- Holds an upright motor under a fixed deck and lets it slide to tension a belt. Datum: motor axis and motor face; x points away from the driven shaft.
- Motor, 11.5 kg: 80 mm spigot, four M6 on a 100 mm circle at 45°. Its flange is 120 mm across; from 28 mm below the face the body is 156 mm across.
- The deck lies directly on top of this piece. Slots in it, 14 mm wide, leave room for the heads and washers of the motor's screws as the motor slides. Its side flanges are 158 mm apart inside. Four M6 screws come down through its slots at x = -30 and 40, y = ±60. Nobody can reach a spanner under them.
- A tensioning screw pushes in the +x direction, 11 mm below the motor face, ending at x = -69.
- Belt pull: 650 N toward -x.
- Dry room, vibration. 300 a year.

The motor needs a flat seat, and the tensioning screw needs a wall to push on. One fold gives both, so this is a single piece of 4 mm 304, laser-cut and bent with a 4 mm inside radius.

The plate is 144 mm wide, 7 mm clear of the deck's flange on each side. Its lip stands at x = -69 to -65, 5 mm from the motor's flange, and ends 22 mm below the face, 6 mm above the wide part of the body. The belt pull bends it with 650 N x 13 mm over a section of 384 mm³: 22 MPa, if the full width shares the load.

The centre hole is 80.3 mm for the spigot, and four 6.6 mm holes take the motor's screws. The four clamp holes are 8.7 mm, for clinch nuts that hold themselves. These must be the hardened kind for stainless sheet: the usual stainless ones are no harder than the 304 and would not bite. An 11 mm nut there passes the motor's flange by 1.6 mm or more.

The part in CadQuery (millimetres):

```python
"""Motor plate. z = 0 is the motor's face; the jack screw pushes on its lip."""

import cadquery as cq

CLEAR = {3: 3.4, 4: 4.5, 5: 5.5, 6: 6.6, 8: 9}  # holes for screws
MOTOR_PCD = 100
MOTOR_SPIGOT = 80
SLIDE_T = 4
SLIDE_W = 144
SLIDE_X = (-69, 55)
SLIDE_LIP = 26
CLAMPS = [(x, y) for x in (-30, 40) for y in (-60, 60)]

x0, x1 = SLIDE_X
lip_end = SLIDE_T - SLIDE_LIP

plate = (
    cq.Workplane("XZ")
    .polyline(
        [
            (x0, lip_end),
            (x0, SLIDE_T),
            (x1, SLIDE_T),
            (x1, 0),
            (x0 + SLIDE_T, 0),
            (x0 + SLIDE_T, lip_end),
        ]
    )
    .close()
    .extrude(SLIDE_W / 2, both=True)
)

# The bend: inner radius SLIDE_T, outer radius one thickness more
plate = plate.edges(cq.selectors.NearestToPointSelector((x0 + SLIDE_T, 0, 0))).fillet(SLIDE_T)
plate = plate.edges(cq.selectors.NearestToPointSelector((x0, 0, SLIDE_T))).fillet(2 * SLIDE_T)

plate = (
    plate.faces(">Z")
    .workplane(origin=(0, 0, 0))
    .hole(MOTOR_SPIGOT + 0.3)
    .polarArray(MOTOR_PCD / 2, 45, 360, 4)
    .hole(CLEAR[6])
    .pushPoints(CLAMPS)
    .hole(8.7)
)

result = plate
```
